- First bladed row of a turbomolecular pump. It catches nitrogen from the inlet above and throws it down to the fixed vanes.
- Turns at 60,000 rpm, clockwise seen from the inlet, at up to 90 °C in vacuum.
- Datum: the underside of a 36 mm shaft collar, against which the disc sits from below.
- Shaft seat under the collar: 32.08 mm, js6, 10.75 mm long with the 0.5 mm chamfer at its lower end. The disc must stay tight at full speed.
- Fixed wall round it: 114 mm bore, up to 1 mm above the datum.
- Fixed vanes below: their tops are 8.3 mm under the datum, between 27 and 55 mm radius. Keep about 1 mm clear.
- The rotor's upper balance plane is here: it takes M3 set screws up to 5 mm long, reached from above.
- 2,000 a year.

Tip speed decides the pumping, so I take the blades out to 56 mm radius, 1 mm short of the wall: 352 m/s. Eighteen blades, 0.8 mm thick and 7 mm high, stand at 35°. Near the root they just overlap in plan. At the tip they leave open space, which favours speed over compression in a first row.

The blades are parallel-sided, so the root at 28 mm bears 2,810 × 6,283² × (0.056² − 0.028²)/2 = 130 MPa. That suits 7075-T6. They are milled on five axes from a turned blank, and the narrowest passage, nearly 5 mm, lets a 3 mm ball cutter through.

The 32 mm bore is 0.04 mm a side under the shaft, because it opens at speed. The disc goes on hot over a chilled shaft. Twelve M3 holes at 22 mm radius, in the solid hub, give a place for a balance screw every 30°.

The part in CadQuery (millimetres):

```python
"""Inlet rotor disc. Z = 0 is its underside; its top, at z = 7, sits against the shaft collar, the brief's datum."""

from math import radians, sin
import cadquery as cq

M3 = (3, 0.5)
INLET_DISC = dict(bore=16, high=7, root=28, tip=56, row=7, blades=18, angle=35, thick=0.8)
BALANCE_R, BALANCE_HOLES = 22, 12  # up to four screws of three lengths leave under 0.16 g mm in a plane: grade G2.5


def make_rotor_disc(disc):
    rotor = (
        cq.Workplane("XY")
        .circle(disc["root"])
        .circle(disc["bore"])
        .extrude(disc["high"])
        .edges(cq.selectors.RadiusNthSelector(0))
        .chamfer(0.3)
    )
    blade = (
        cq.Workplane("XY")
        .box(disc["tip"], disc["row"] / sin(radians(disc["angle"])), disc["thick"], centered=(False, True, True))
        .rotate((0, 0, 0), (1, 0, 0), -disc["angle"])
        .translate((disc["root"] - 3, 0, disc["high"] - disc["row"] / 2))
        .intersect(cq.Workplane("XY").circle(disc["tip"]).extrude(disc["high"]))
    )
    for k in range(disc["blades"]):
        rotor = rotor.union(blade.rotate((0, 0, 0), (0, 0, 1), k * 360 / disc["blades"]))
    return rotor


blank = make_rotor_disc(INLET_DISC)
balance_holes = (
    cq.Workplane("XY")
    .polarArray(BALANCE_R, 0, 360, BALANCE_HOLES)
    .circle(M3[0] / 2)
    .extrude(INLET_DISC["high"])
)

result = blank.cut(balance_holes)
```
